The front sheet of a vacuum oven's case is only 1.2 mm thick, yet the door's hinge on the left and its clamp fitting on the right each pull on it with 2 kN; one design of part, 800 a year, is to take their screws behind the sheet on both sides. Measured from the middle of the upright screw line, the hinge has M8 bolts 96 mm above and below, and the clamp fitting has M5 screws 6.5 mm to left and right. The load must pass into the upright wall of a 2.66 mm steel frame, whose face is 15.3 mm inboard of the screw line and runs 178 mm up and down, while the bend of the case's side begins 13.5 mm outboard.

The sheet is thinner than one pitch of an M8 thread, 1.25 mm, so the threads need a thicker piece behind it. A flat bar of S235, 28.6 x 7.9 mm, gives the M8 bolts about one diameter of thread and the M5 screws about one and a half. It is sawn from stock, drilled and tapped.

Each bar has both hole patterns, so the same piece serves hinge and clamp. The screw line lies 15.3 mm from one long edge and 13.2 mm from the other. That puts the first edge against the frame's wall for welding and keeps the second clear of the case's bend.

The screws pull beside the wall, which gives 2 kN x 15.3 mm = 31 N m at the weld. The bar is 240 mm long, so this moment can be spread along the frame, and 24 mm of steel remains beyond each M8 centre.

The model, in CadQuery:

```python
"""Backing bar."""

import cadquery as cq

CASE_W = 432
SURROUND_T = 2.66
STILE = 34
HALF = CASE_W / 2
MOUTH = HALF - STILE
PIVOT_X = 200
BOLT_Z = 96
BACKING_W, BACKING_T, BACKING_L = 28.575, 7.938, 240
BACKING_OFF = MOUTH + SURROUND_T + BACKING_W / 2 - PIVOT_X
CLEVIS_SCREWS = (-6.5, 6.5)

bar = (
    cq.Workplane("XY")
    .center(BACKING_OFF, 0)
    .box(BACKING_W, BACKING_L, BACKING_T)
    .faces(">Z")
    .workplane(origin=(0, 0, 0))
    .pushPoints([(0, -BOLT_Z), (0, BOLT_Z)])
    .hole(8)
    .faces(">Z")
    .workplane(origin=(0, 0, 0))
    .pushPoints([(x, 0) for x in CLEVIS_SCREWS])
    .hole(5)
)

result = bar
```
